At one end of a finned coil the open tube ends must be joined in pairs, so that refrigerant at up to 26 bar turns back into the next tube. Each tube ends in a socket of 8.05 mm bore and 7 mm depth; the tubes stand 25 mm apart in their rows, and neighbouring rows, 21.65 mm apart, are staggered by 12.5 mm. Upright pipes pass 21 mm from the plane of the socket mouths, the joints are brazed, and with 44 pairs in each unit 88,000 pieces a year are wanted.

One size does for every pair. From row to row the distance is √(21.65² + 12.5²) = 25 mm, the same as within a row, so the bend always has a centreline radius of 12.5 mm.

I use copper tube of 7.94 x 0.4 mm. It fits the sockets with a gap of about 0.05 mm, which draws the braze in, and copper brazes to copper without flux. The legs are 8 mm long: 7 mm fill the socket and 1 mm stays outside before the curve begins. The bend then stands 17.5 mm out from the mouths, 3.5 mm short of the upright pipes.

The tube is bent on a mandrel, since a wall this thin would buckle on so tight a radius. Bending thins the outside to about 0.4 x 12.5 / 16.5 = 0.30 mm. There 26 bar gives 2.6 x 7.14 / (2 x 0.30) = 31 MPa, which is modest for copper even after brazing has softened it.

CAD program (build123d, mm):

```python
"""Return bend. Its ends lie on z = 0, the floor of the sockets; the plane of the socket mouths is z = 7."""

from build123d import *

TUBE_D, TUBE_WALL = 7.94, 0.4  # 5/16 inch
TUBE_PITCH = 25
BEND_LEG = 8


def swept(path, d, wall):
    with BuildPart() as part:
        with BuildSketch(Plane(path @ 0, z_dir=path % 0)):
            Circle(d / 2)
            Circle(d / 2 - wall, mode=Mode.SUBTRACT)
        sweep(path=path)
    return part.part


leg = BEND_LEG

r = TUBE_PITCH / 2
with BuildLine(Plane.XZ) as path:
    Line((-r, 0), (-r, leg))
    ThreePointArc((-r, leg), (0, leg + r), (r, leg))
    Line((r, leg), (r, 0))

result = swept(path.wire(), TUBE_D, TUBE_WALL)
```
